Please design the upper shell of a small electric aircraft's nose. Stations run aft from the firewall's front face, heights from the thrust line.

- Firewall: Ø88, 3 thick; behind it a Ø79.7 layer enters the nose.
- Belly rim: 1 thick, height 0 at station 0, falling 2° aft. Half-width 44 at station 3, 62 at 70, 65 at 190, 69.7 at 275. The rim's inside is occupied from station 265 aft.
- Wing saddle: starts behind station 275; its crown there is 42.7 high.
- Hatch: 164 × 82, centred on station 170. Its four 6 × 3 magnets sit at ±31 across, stations 98 and 242, with their lower faces at height 39. A key under its front is 10 wide and reaches forward to station 90.

A 44 × 135 battery lifts out through the hatch. Loads are air and hands. It stays on for good and flies in sun and drizzle. We need two a year.

The shell curves both ways and only two are needed a year, so a mould would never pay. It is sintered from PA12 with a 1 mm wall, then painted.

The opening is 154 × 72, which leaves the hatch a 5 mm lap all round. A notch in its front edge, 10.6 wide and 3.3 deep, takes the key, so the hatch goes on one way only.

Four small shelves in the corners hold the mating magnets in 6.3 mm pockets. They reach inwards to 26.5 from the centreline. That leaves 53 between them for the 44 mm battery.

At the front, half a ring 2 thick gives the firewall a bonding face. Its inside diameter of 80 passes the Ø79.7 layer.

Along each side a 1.2 mm lip drops 4 below the rim, inside the belly. It aligns the shells and carries the epoxy. The lips stop at station 263, 2 short of the occupied length.

The model, in FreeCAD:

```python
"""Nose top."""

import math
import FreeCAD as App
import Part
from FreeCAD import Vector

SIDES = (1, -1)  # left, right
PLY = 3
GLUE = 0.1
PLAY = 0.2
FIT = 0.3
POD = [
    (PLY, 44, 44, -44, 2, 2),
    (30, 54, 45, -48, 2.5, 2.2),
    (70, 62, 46, -52, 3, 2.4),
    (130, 64, 45, -55, 3, 2.4),
    (190, 65, 45, -58, 3, 2.4),
    (240, 68, 44, -70, 3, 2.4),
    (290, 70, 42, -80, 2.8, 2.4),
    (350, 70, 38, -80, 2.8, 2.4),
    (410, 70, 30, -80, 2.8, 2.4),
    (480, 70, 21, -84, 2.8, 2.3),
    (540, 62, 13, -84, 2.6, 2.3),
    (580, 49, 7, -74, 2.4, 2.3),
    (602, 35, 1, -65, 2.3, 2.3),
    (612, 24, -5, -60, 2.3, 2.3),
]
WALL = 1
SEAM_SLOPE = 2  # degrees, falling aft
POD_NOSE = POD[0][0]
POD_JOINT = 275
POD_LAP = 10
LIP = 4
LIP_WALL = 1.2
FIREWALL_D, NOSE_RING = 2 * POD[0][1], 4
HATCH_Y, HATCH_LENGTH, HATCH_WIDTH, HATCH_LAP = 170, 164, 82, 5
HATCH_KEY = (10, 3)
MAGNET_D, MAGNET_H, MAGNET_Z = 6, 3, 39
MAGNETS = [(s * (HATCH_WIDTH / 2 - 10), HATCH_Y + e * (HATCH_LENGTH / 2 - 10)) for s in SIDES for e in (-1, 1)]


def block(x, y, z):
    """A box between two values on each axis."""
    low, size = zip(*[(min(pair), abs(pair[1] - pair[0])) for pair in (x, y, z)])
    return Part.makeBox(*size, Vector(*low))


def about(middle, size):
    return middle - size / 2, middle + size / 2


def seam(y):
    return -y * math.tan(math.radians(SEAM_SLOPE))


def blend(rows, y):
    """The row at station y, on curves that pass through the given rows and never overshoot them."""
    rates = [[(v - u) / (b[0] - a[0]) for u, v in zip(a, b)] for a, b in zip(rows, rows[1:])]
    slopes = [rates[0]]
    for a, b in zip(rates, rates[1:]):
        slopes.append([2 * p * q / (p + q) if p * q > 0 else 0 for p, q in zip(a, b)])
    slopes.append(rates[-1])
    k = min(max(sum(row[0] <= y for row in rows) - 1, 0), len(rows) - 2)
    step = rows[k + 1][0] - rows[k][0]
    t = (y - rows[k][0]) / step
    return [(1 + 2 * t) * (1 - t) ** 2 * a + t * (1 - t) ** 2 * step * p + t * t * (3 - 2 * t) * b + t * t * (t - 1) * step * q
            for a, b, p, q in zip(rows[k], rows[k + 1], slopes[k], slopes[k + 1])][1:]


def inside(rows, y, wall):
    """The row at station y, one wall further in."""
    half, top, bottom, *fullness = blend(rows, y)
    inward = [wall * math.hypot(1, b - a) for a, b in zip(blend(rows, y - 0.5), blend(rows, y + 0.5))]
    return (half - inward[0], top - inward[1], bottom + inward[2], *fullness)


def spline(points, first, last):
    """A cubic spline through the points at parameters 0, 1, 2..., with the given end derivatives."""
    n = len(points) - 1
    factors, ways = [0], [first]
    for j in range(1, n):
        factors.append(1 / (4 - factors[-1]))
        ways.append(((points[j + 1] - points[j - 1]) * 3 - ways[-1]) * factors[-1])
    ways.append(last)
    for j in range(n - 1, 0, -1):
        ways[j] = ways[j] - ways[j + 1] * factors[j]

    third = 1 / 3
    poles = [points[0], points[0] + first * third]
    for j in range(1, n):
        poles.append((points[j] + ways[j] * third) * 2 - points[j + 1] + ways[j + 1] * third)
    poles += [points[n] - last * third, points[n]]
    curve = Part.BSplineCurve()
    curve.buildFromPolesMultsKnots(poles, [4] + [1] * (n - 1) + [4], [float(k) for k in range(n + 1)], False, 3)
    return curve.toShape()


def arch(y, half, base, crown, fullness):
    """Half a superellipse at station y, from (half, base) over the crown to (-half, base)."""
    fine = [Vector(half, y, base)]
    for k in range(1, 400):
        t = k * math.pi / 400
        x = half * math.copysign(abs(math.cos(t)) ** (2 / fullness), math.cos(t))
        fine.append(Vector(x, y, base + (crown - base) * math.sin(t) ** (2 / fullness)))
    fine.append(Vector(-half, y, base))
    run = [0]
    for a, b in zip(fine, fine[1:]):
        run.append(run[-1] + a.distanceToPoint(b))
    points = [fine[0]]
    for k in range(1, 12):
        s = run[-1] * k / 12
        i = sum(r <= s for r in run) - 1
        points.append(fine[i] + (fine[i + 1] - fine[i]) * ((s - run[i]) / (run[i + 1] - run[i])))
    points.append(fine[-1])
    return spline(points, Vector(0, 0, run[-1] / 12), Vector(0, 0, -run[-1] / 12))


def outline(y, row, base):
    """The upper half of a cross-section."""
    half, top, bottom, above, below = row
    floor_line = Part.LineSegment(Vector(-half, y, base), Vector(half, y, base)).toShape()
    return Part.Wire([arch(y, half, base, top, above), floor_line])


def hull(y0, y1, wall=0):
    """The upper pod between two stations. With a wall it is the room inside, which reaches 1 past the seam."""
    count = max(round((y1 - y0) / 10), 6)
    stations = [y0 + (y1 - y0) * k / count for k in range(count + 1)]
    sections = [outline(y, inside(POD, y, wall), seam(y) - bool(wall)) for y in stations]
    return Part.makeLoft(sections, True, False, False, 8)


def shell(y0, y1):
    return hull(y0, y1).cut(hull(y0 - 1, y1 + 1, WALL))


def lips(start, end):
    """The joggle along an upper shell's edges, which lies inside the belly's rim."""
    def section(s, y):
        skin, outer, inner = (inside(POD, y, wall)[0] for wall in (WALL / 2, WALL + PLAY, WALL + PLAY + LIP_WALL))
        corners = [(skin, FIT), (skin, 3.5), (inner, 1), (inner - FIT, -LIP), (outer - FIT, -LIP), (outer, FIT)]
        points = [Vector(s * x, y, seam(y) + z) for x, z in corners]
        return Part.makePolygon(points + points[:1])

    count = max(round((end - start) / 12), 6)
    stations = [start + (end - start) * k / count for k in range(count + 1)]
    return [Part.makeLoft([section(s, y) for y in stations], True, False, False, 8) for s in SIDES]


def nose_ring():
    """Half of the flange that the firewall is bonded to."""
    start, way = Vector(0, POD_NOSE, 0), Vector(0, 1, 0)
    ring = Part.makeCylinder(FIREWALL_D / 2 - WALL / 2, 2, start, way)
    ring = ring.cut(Part.makeCylinder(FIREWALL_D / 2 - NOSE_RING, 2, start, way))
    above = block(about(0, 2 * FIREWALL_D), (-20, 30), (0, FIREWALL_D))
    above = above.rotated(Vector(0, 0, 0), Vector(1, 0, 0), -SEAM_SLOPE)
    return ring.common(above).removeSplitter()


def hatch_prism(inset):
    prism = block(about(0, HATCH_WIDTH - 2 * inset), about(HATCH_Y, HATCH_LENGTH - 2 * inset), (10, 60))
    return prism.makeFillet(10.5 - inset, [e for e in prism.Edges if e.BoundBox.ZLength > 49])


edge, floor = HATCH_WIDTH / 2 - HATCH_LAP + 0.5, MAGNET_Z - MAGNET_H - 1.3
room = hull(POD_NOSE, POD_JOINT, WALL / 2)
shelves = []  # they hold the magnets that mate with the hatch's
for x, y in MAGNETS:
    s = math.copysign(1, x)
    shelf = block((s * edge, s * (edge + 2)), about(y, 9), (floor, 50))
    shelf = shelf.fuse(block((x - s * 4.5, s * edge), about(y, 9), (floor, MAGNET_Z - GLUE)))
    shelf = shelf.cut(Part.makeCylinder((MAGNET_D + FIT) / 2, MAGNET_H + GLUE, Vector(x, y, MAGNET_Z), Vector(0, 0, -1)))
    shelves.append(shelf.removeSplitter().common(room))

part = shell(POD_NOSE, POD_JOINT)
part = part.cut(hatch_prism(HATCH_LAP))
part = part.cut(block(about(0, HATCH_KEY[0] + 2 * FIT), about(HATCH_Y - HATCH_LENGTH / 2 + HATCH_LAP, 2 * (HATCH_KEY[1] + FIT)), (MAGNET_Z, 50)))
part = part.multiFuse([nose_ring(), *shelves, *lips(20, POD_JOINT - POD_LAP - 2)])

result = part.removeSplitter()
Part.show(result)
```
